- This piece holds the outer ring of a robot arm's front roll bearing in its housing, and carries the grease seal in front of it.
- Datum: the housing's front face, on the roll axis. The housing is 149 across.
- Bearing: crossed roller, 100 × 116 × 8, in a 116 seat. Its front lies 2 below the face. Only the outer ring may be touched, and it must be clamped even at its least width.
- Housing threads: eight M4, 11 deep, on a 136 circle, the first at 22.5°.
- Seal: 105 × 120 × 7, on a turning collar of 105.
- The turning arm tube begins 15 in front of the face. At 180° a 4 mm gauge key must pass across the joint to set the axis to zero.
- Axial load up to about 2 kN. Welding dust outside, grease inside.
- One per robot, 2,000 robots a year.

Clamping comes first. A spigot of 115.9 enters the bearing seat and presses on the outer ring with a land 1.45 wide between its chamfers; its 111 bore leaves the turning parts free. The spigot is 2.2 long where the bearing lies 2 deep. The flange therefore stands 0.2 off the housing, and the screws draw on the bearing and not on the face. The open gap would let grease out and dust in, so a bead of liquid gasket goes on the back of the flange, between spigot and screws, and fills it.

The seal sits in a 120 bore, 8 deep, from the front. Eight M4 heads are sunk 5 deep, so nothing stands out towards the tube, which passes 2 away. Each screw carries 2000 / 8 = 250 N, which is little for an M4.

It's a round piece with light loads, so I turn it from 6061-T6 tube, then drill and paint it. The outside matches the housing at 149. The gauge notch is 4 wide and 6 deep from the front.

The model, in CadQuery:

```python
"""Roll ring. z = 0 is the spigot's end, which lies on the bearing, 2 behind the housing's front face; z points forward, to the arm tube."""

import cadquery as cq

NIP = 0.2  # gap that the screws draw on, so that they clamp a crossed roller bearing at its least width
CLEAR = {3: 3.4, 4: 4.5, 5: 5.5, 6: 6.6, 8: 9, 10: 11, 12: 13.5, 16: 18}
ZERO_KEY = 4
ROLL_BEARING = (100, 116, 8)
ROLL_FRONT_SEAL = (105, 120, 7)
BARREL_R = 74.5

EDGE = 0.5  # chamfer of the turned edges
LENGTH = 15
SPIGOT_R = (ROLL_BEARING[1] - 0.1) / 2
SHOULDER = 2 + NIP
BORE_R = 111 / 2
SEAL_R = ROLL_FRONT_SEAL[1] / 2
SEAL_FLOOR = 7

# corners (radius, z), up the outside and down the inside
ROLL_RING = [
    (SPIGOT_R - EDGE, 0),
    (SPIGOT_R, EDGE),
    (SPIGOT_R, SHOULDER),
    (BARREL_R - EDGE, SHOULDER),
    (BARREL_R, SHOULDER + EDGE),
    (BARREL_R, LENGTH - EDGE),
    (BARREL_R - EDGE, LENGTH),
    (SEAL_R + EDGE, LENGTH),
    (SEAL_R, LENGTH - EDGE),
    (SEAL_R, SEAL_FLOOR),
    (BORE_R + EDGE, SEAL_FLOOR),
    (BORE_R, SEAL_FLOOR - EDGE),
    (BORE_R, EDGE),
    (BORE_R + EDGE, 0),
]

ring = (
    cq.Workplane("XZ")
    .polyline(ROLL_RING)
    .close()
    .revolve(360, (0, 0), (0, 1))
    .rotate((0, 0, 0), (0, 0, 1), 37)
)

# screw seats and screw holes
ring = (
    ring.copyWorkplane(cq.Workplane("XY", origin=(0, 0, LENGTH)))
    .polarArray(136 / 2, 22.5, 360, 8)
    .cboreHole(CLEAR[4], 8, 5)
)

# zero notch
ring = (
    ring.copyWorkplane(cq.Workplane("XY", origin=(0, 0, LENGTH)))
    .pushPoints([(-BARREL_R - 1, 0)])
    .slot2D(12, ZERO_KEY)
    .cutBlind(-6)
)

result = ring
```
